- Connects one leg of a light steel arch to a machined pad on a rotating aluminium casting.
- Datum: centre of the pad's top face.
- Pad: about 120 × 120 mm, with four M8 threads at x ±44, y ±44 and an open M16 thread at the centre.
- Leg: steel box tube, 50 mm along x and 80 mm along y, 4 mm wall. It stands upright on the centre and is otherwise closed.
- The arch must come off for service with ordinary hexagon keys.
- Load per foot: 180 N weight, and 70 N m about y when someone pushes the top of the arch.
- Indoor air. The arch is painted.
- 24 a year, two on each machine.

The foot turns a welded tube into a joint that can be unscrewed. A flat plate in S235 welds directly to the steel leg, and laser cutting gives outline and holes in one step.

I make it 120 mm square to match the pad, with 6 mm corners. At 70 N m, two screws 88 mm from the other pair share 800 N, so each takes 400 N. The plate bends over 19 mm between tube and screws and sees about 8 MPa. Strength would allow less than its 10 mm. The thickness is there to keep the plate flat as the weld shrinks.

The four 9 mm holes leave 12.5 mm between the tube and a cap screw's head, so a key goes in straight. A 12 mm hole in the middle vents the tube, which would otherwise be sealed by welding. Air can pass on through the pad's open thread.

The part in FreeCAD (millimetres):

```python
"""Turning arch foot, placed as on the machine: the centre of the pad's top face is at x = -695, y = 0, z = 2365."""

import FreeCAD as App
import Part
from FreeCAD import Vector

UP, DOWN = Vector(0, 0, 1), Vector(0, 0, -1)
CLEARANCE = {3: 3.4, 4: 4.5, 5: 5.5, 6: 6.6, 8: 9, 10: 11, 12: 13.5, 16: 17.5}


def rounded(width, height, radius, thickness, centre):
    corner = centre - Vector(width / 2, height / 2, 0)
    plate = Part.makeBox(width, height, thickness, corner)
    upright = [e for e in plate.Edges if e.BoundBox.ZLength > thickness / 2]
    return plate.makeFillet(radius, upright)


def drill(part, at, way, d, depth):
    """Cuts holes in the part."""
    return part.cut([Part.makeCylinder(d / 2, depth, p, way) for p in at])


ARCH_PAD_X, ARCH_PAD_W, ARCH_PAD_Z = 695, 120, 2365
HOOP_FOOT_T = 10
HOOP_FOOT_BOLTS = [Vector(-ARCH_PAD_X + x, y, ARCH_PAD_Z + HOOP_FOOT_T) for x in (-44, 44) for y in (-44, 44)]

centre = Vector(-ARCH_PAD_X, 0, ARCH_PAD_Z)
foot = rounded(ARCH_PAD_W, ARCH_PAD_W, 6, HOOP_FOOT_T, centre)
foot = drill(foot, HOOP_FOOT_BOLTS, DOWN, CLEARANCE[8], HOOP_FOOT_T)
foot = drill(foot, [centre], UP, 12, HOOP_FOOT_T)  # vents the tube

result = foot
Part.show(result)
```
